A small uncrewed boat has a thin plastic hull that needs stiffening 690 mm aft of its nose. There the inside is about 530 mm wide at the deck, 290 mm wide 316 mm further down, and 450 mm deep; mouldings vary by 1.6 mm a side and 2.3 mm in depth. The part supports bottom, sides and deck over roughly 250 mm of the boat's length, against 4.5 kPa when the boat is buried to the deck. Two stringers, 6 mm thick and 40 mm wide, cross it square to the skin: their undersides slope 25° down towards the sides, through points 150 mm off the centreline and 308 mm below the deck. Cables must pass through the middle, and bilge water along the keel. It lives in damp, salty air; 100 are needed a year.

The hull needs stiffness all round, so floor, sides and deck beam are one ring, routed from 6 mm marine plywood and sealed. There are no joints to line up, and the open middle passes cables.

The web is 45 mm deep above the keel's notch and under the deck, and narrows to about 40 mm at the opening's lower corners. Taking 4.5 kPa over 250 mm as 1.1 N/mm, and the full 290 mm as span, the floor sees 1.1 x 290² / 8 = 11,600 N·mm. Its section of 2,025 mm³ then carries 5.7 MPa, and the 1,600 mm³ at those corners 7.3 MPa. At the slots the web is some 52 mm deep and they run 23 mm into it, so 29 mm remains; even the same moment would make only 11,600 / 841 = 14 MPa there. The opening's corners have a 40 mm radius.

The outline stops 3 mm short of hull and deck, which takes up the moulding's scatter and leaves room for adhesive. Slots 6.5 mm wide run in from the outer edge to half the stringers' width, so frame and stringer lock together before bonding. A half-round notch of 12 mm radius at the keel drains the bilge; the floor is deeper there, so 45 mm remains above it.

CAD program (CadQuery, mm):

```python
"""Fore frame, drawn flat: x runs athwart from the centreline, y is the height, with the deck's underside at 1246, and z runs forward from the aft face."""

import math
import cadquery as cq

DECK = 1250
DECK_T = 4
SKIN = 4
SHEER, WATER = DECK - DECK_T, DECK - 320
FLANGE_R, STEM_RAKE, TRANSOM_RAKE = 9, 2.5, 3
STATIONS = [(36, 37, 19, 380), (185, 112, 48, 412), (350, 183, 83, 437), (540, 239, 122, 453), (760, 282, 165, 461), (1000, 307, 203, 462),
            (1250, 317, 235, 463), (1500, 318, 247, 443), (1750, 314, 244, 425), (2030, 304, 232, 424), (2333, 290, 212, 421)]
BILGE = 140  # the greatest height of the turn of the bilge
PLY = 6
BED = 3  # of adhesive between the plywood and hull or deck; the formed hull strays by 1.6 a side and by 2.3 in depth
FORE_FRAME = 690
WEB = 45
WEB_R = 40
STRINGER_W = 40
STRINGER_X, STRINGER_Z, STRINGER_TILT = 200, DECK - 335, 25  # a line in its underside, and the slope that stands it square to the skin
SLOT_L, SLOT_R, SLOT_PLAY = 80, 3.2, 0.5  # of the half laps between frames and stringers
LIMBER_R = 12


def hull_form(inset, top):
    """The hull as a solid, that far inside its outer skin and up to that height."""
    last = len(STATIONS) - 1
    wires = []
    for k, (y, sheer, water, depth) in enumerate(STATIONS):
        before, after = STATIONS[max(k - 1, 0)], STATIONS[min(k + 1, last)]
        run = [(v - u) / (after[0] - before[0]) for u, v in zip(before, after)]
        flare = (sheer - water) / (SHEER - WATER)
        shift, rake = {0: (inset, STEM_RAKE), last: (-inset, -TRANSOM_RAKE)}.get(k, (0, 0))
        bilge = DECK - depth + min(0.9 * water, BILGE) + inset * flare
        keel = DECK - depth - run[3] * shift + inset * math.hypot(1, run[3])
        sheer, water = [w + r * shift - inset * math.sqrt(1 + flare ** 2 + r ** 2) for w, r in ((sheer, run[1]), (water, run[2]))]

        def side(z, share=1):
            return share * (water + (sheer - water) * (z - WATER) / (SHEER - WATER)), z - SHEER

        turn = [side(bilge), side(bilge + 0.55 * (keel - bilge)), side(keel, 0.55), side(keel, 0)]
        tilt = math.radians(rake)
        station = cq.Plane((0, y + shift, SHEER), (1, 0, 0), (0, -math.cos(tilt), -math.sin(tilt)))
        wires.append(
            cq.Workplane(station)
            .moveTo(*side(bilge))
            .lineTo(*side(top))
            .lineTo(*side(top, -1))
            .lineTo(*side(bilge, -1))
            .bezier([(-x, z) for x, z in turn])
            .bezier(turn[::-1])
            .close()
            .val()
        )
    return cq.Workplane(obj=cq.Solid.makeLoft(wires))


def hull_plug(inset, y):
    """The hull's form around y, under a slab at the level of its flange, with the root of the flange rounded."""
    level = SHEER - SKIN + inset
    slab = cq.Workplane(origin=(0, y, level)).box(900, 300, 30, centered=(True, True, False))
    return (
        hull_form(inset, SHEER + 8)
        .union(slab)
        .intersect(cq.Workplane(origin=(0, y, 0)).box(1000, 200, 3000))
        .edges(cq.selectors.BoxSelector((-320, y - 110, level - 1), (320, y + 110, level + 1), boundingbox=True))
        .fillet(FLANGE_R + inset)
    )


def hull_section(y, thick=PLY, gap=BED):
    """What fits into the hull at y, up to the deck and out over the root of the flange, with a gap all round."""
    room = (
        hull_plug(SKIN + gap, y)
        .intersect(cq.Workplane(origin=(0, y, 0)).box(1000, 300, 3000, centered=(True, False, True)))
        .faces("<Y")
        .val()
    )
    plate = cq.Solid.extrudeLinear(room, cq.Vector(0, -thick, 0))
    return (
        cq.Workplane(obj=plate)
        .translate((0, -y, 0))
        .rotate((0, 0, 0), (1, 0, 0), -90)
        .intersect(cq.Workplane().box(800, 2 * (SHEER - gap), 4 * thick))
    )


def to_skin(section, start, way):
    """How far the skin is from a point of the section, that way."""
    start, way = cq.Vector(*start, PLY / 2), cq.Vector(*way, 0)
    line = cq.Edge.makeLine(start - way * 400, start + way * 400)
    return round(max((v.Center() - start).dot(way) for v in line.intersect(section.val()).Vertices()))


def half_breadth(section, z):
    return to_skin(section, (0, z), (1, 0))


def half_lap(section):
    """Where the slots of a frame and a stringer meet, along the stringer's own x."""
    c, s = math.cos(math.radians(STRINGER_TILT)), math.sin(math.radians(STRINGER_TILT))
    return to_skin(section, (STRINGER_X + s * PLY / 2, STRINGER_Z + c * PLY / 2), (c, -s)) - STRINGER_W / 2


section = hull_section(FORE_FRAME)
bottom = section.val().BoundingBox().ymin
heights = math.ceil(bottom) + LIMBER_R + WEB, SHEER - BED - WEB

corners = [(half_breadth(section, z) - WEB, z) for z in heights]
opening = (
    cq.Workplane()
    .polyline(corners + [(-x, z) for x, z in corners[::-1]])
    .close()
    .extrude(PLY)
    .edges("|Z")
    .fillet(WEB_R)
)

# a limber hole, through which the bilge drains
limber = cq.Workplane().center(0, bottom).circle(LIMBER_R).extrude(PLY)

# slots for the stringers
out = half_lap(section) - SLOT_R + SLOT_L / 2
slot = (
    cq.Workplane()
    .box(SLOT_L, PLY + SLOT_PLAY, 4 * PLY)
    .edges("|Z")
    .fillet(SLOT_R)
    .translate((out, PLY / 2, 0))
    .rotate((0, 0, 0), (0, 0, 1), -STRINGER_TILT)
    .translate((STRINGER_X, STRINGER_Z, 0))
)

result = section.cut(opening).cut(limber).cut(slot).cut(slot.mirror("YZ"))
```
